- Moves the vertical lance of a die sprayer: 1300 mm stroke, 5 mm overtravel each way and 21 mm more when a buffer is squeezed.
- Meshes with a hardened pinion of module 3, 20 degrees, 30 teeth.
- Seat: a milled aluminium face 1800 mm long on a wall 12 mm thick, with a ledge 4 mm high along one side. The pinion's pitch line is 25.6 mm from the ledge. Its teeth cover 1 to 33 mm from the seat face.
- At the top of the stroke the pinion stands 198 mm from the seat's lower end; at the bottom, 1498 mm.
- Thrust along the teeth: 1.7 kN in normal work, 5.3 kN at the motor's peak.
- Warm, oily mist; automatic grease. Three shifts.
- 60 a year.

Thrust rises and falls with every stroke, and the rack must not creep on its seat. Its back lies on the ledge, which takes the separating force, and two 8 mm spring pins take the thrust. At the motor's peak each pin, 11 mm deep in the wall, presses it with 2650/(8 x 11) = 30 MPa.

The pins sit 40 mm either side of the middle. Steel and aluminium grow differently, by about 0.3 mm over half the length for 30 degrees, and the 9 mm holes around the M8 screws leave room for that. Fifteen screws at 125 mm hold the rack down, midway between tooth roots and back, with their heads sunk below the surface.

The section is 28.6 mm square, which puts the pitch line 25.6 mm from the ledge. With 190 teeth it is 1791 mm long and covers the whole stroke in one piece, without a joint to align.

C45 bar is sawn, toothed and drilled, then induction-hardened against wear from the hardened pinion.

The model, in build123d:

```python
"""Plunge rack, lying down: x runs from its upper end to its lower end, y = 0 is on the seat face, z = 0 on the pitch line. Its back, at z = -25.6, lies on the ledge."""

import math
from build123d import *

Y = Vector(0, 1, 0)
G18, G14, G38, G12 = 9.728, 13.157, 16.662, 20.955  # pipe threads G1/8, G1/4, G3/8, G1/2
PITCH = {3: 0.5, 4: 0.7, 5: 0.8, 6: 1, 7: 1, 8: 1.25, 10: 1.5, 12: 1.75, 16: 1.5, 30: 1.5, G18: 0.907, G14: 1.337, G38: 1.337, G12: 1.814}
CLEAR = {3: 3.4, 4: 4.5, 5: 5.5, 6: 6.6, 8: 9, 10: 11, 12: 13.5}
COUNTERBORE = {6: 11, 8: 14, 10: 18, 12: 20}
REAM_STOCK, REAM_SHORT = 0.5, 0.6  # a reamer stops short of a flat floor
MODULE = 3
BACKLASH = 0.1
TOOTH_PITCH = math.pi * MODULE
RACK_SIDE = 28.575
RACK_HOLE_DROP = 15
RACK_HOLE_PITCH = 125
RACK_SUNK = 10.5
RACK_PINS = (-40, 40)
RACK_PIN = 8
PLUNGE_RACK_TEETH = 190


def on_y(y, points):
    return [Vector(x, y, z) for x, z in points]


def row(length, pitch, margin):
    """Evenly spaced stations, centred on a length."""
    count = int((length - 2 * margin) // pitch)
    return [(length - count * pitch) / 2 + k * pitch for k in range(count + 1)]


def outline(plane, points, radius=0):
    """A polygon on a plane, with its corners rounded."""
    area = sum(a[0] * b[1] - a[1] * b[0] for a, b in zip(points, [*points[1:], points[0]]))
    with BuildSketch(plane) as sketch:
        Polygon(*(points if area > 0 else points[::-1]), align=None)
        if radius:
            fillet(vertices(), radius)
    return sketch.sketch


def tap_drill(size):
    core = size - PITCH[size]
    return round(core, 1) if core < 13 else round(core * 2) / 2


def hole(kind, spots, way, d, depth=0):
    """Holes from each spot along way. Kinds: through, blind, flat, ream, flat ream, bore, sink, tap (blind) and tap through."""
    wall = [(d / 2, 0), (d / 2, depth), (0, depth + (0.3 * d if kind == "blind" else 0))]
    if kind == "sink":
        wall = [(d / 2, 0), (0, d / 2)]
    if kind == "flat ream":
        wall = [(d / 2, 0), (d / 2, depth - REAM_SHORT), ((d - REAM_STOCK) / 2, depth - REAM_SHORT), ((d - REAM_STOCK) / 2, depth), (0, depth)]
    if kind == "tap":
        core, floor = tap_drill(d), depth + 3 * PITCH[d]
        wall = [*wall[:2], (core / 2, depth), (core / 2, floor), (0, floor + 0.3 * core)]
    tool = Solid.revolve(Face(Wire.make_polygon([(r, 0, s) for r, s in [(0, 0), *wall]])), 360, Axis.Z)
    add([tool.moved(Plane(spot, z_dir=way).location) for spot in spots], mode=Mode.SUBTRACT)


def screw_holes(spots, way, size, depth, sunk=0, countersunk=False):
    """Clearance holes, plain, counterbored or countersunk."""
    if sunk:
        hole("flat", spots, way, COUNTERBORE[size], sunk)
    hole("through", [spot + way * sunk for spot in spots], way, CLEAR[size], depth - sunk)
    if countersunk:
        hole("sink", spots, way, 2.24 * size)


teeth = PLUNGE_RACK_TEETH

length, slope = teeth * TOOTH_PITCH, math.tan(math.radians(20))
flank = [(TOOTH_PITCH / 4 + BACKLASH / 2 + z * slope, z) for z in (-1.25 * MODULE, MODULE)]
tooth = [*flank, *[(TOOTH_PITCH - x, z) for x, z in flank[::-1]]]
toothed = [(k * TOOTH_PITCH + x, z) for k in range(teeth) for x, z in tooth]
with BuildPart() as rack:
    shape = [(0, MODULE - RACK_SIDE), (0, -1.25 * MODULE), *toothed, (length, -1.25 * MODULE), (length, MODULE - RACK_SIDE)]
    extrude(outline(Plane.XZ, shape), RACK_SIDE, dir=Y)
    screw_holes(on_y(RACK_SIDE, [(s, -RACK_HOLE_DROP) for s in row(length, RACK_HOLE_PITCH, 20)]), -Y, 8, RACK_SIDE, sunk=RACK_SUNK)
    hole("through", on_y(RACK_SIDE, [(length / 2 + s, -RACK_HOLE_DROP) for s in RACK_PINS]), -Y, RACK_PIN, RACK_SIDE)

result = rack.part
```
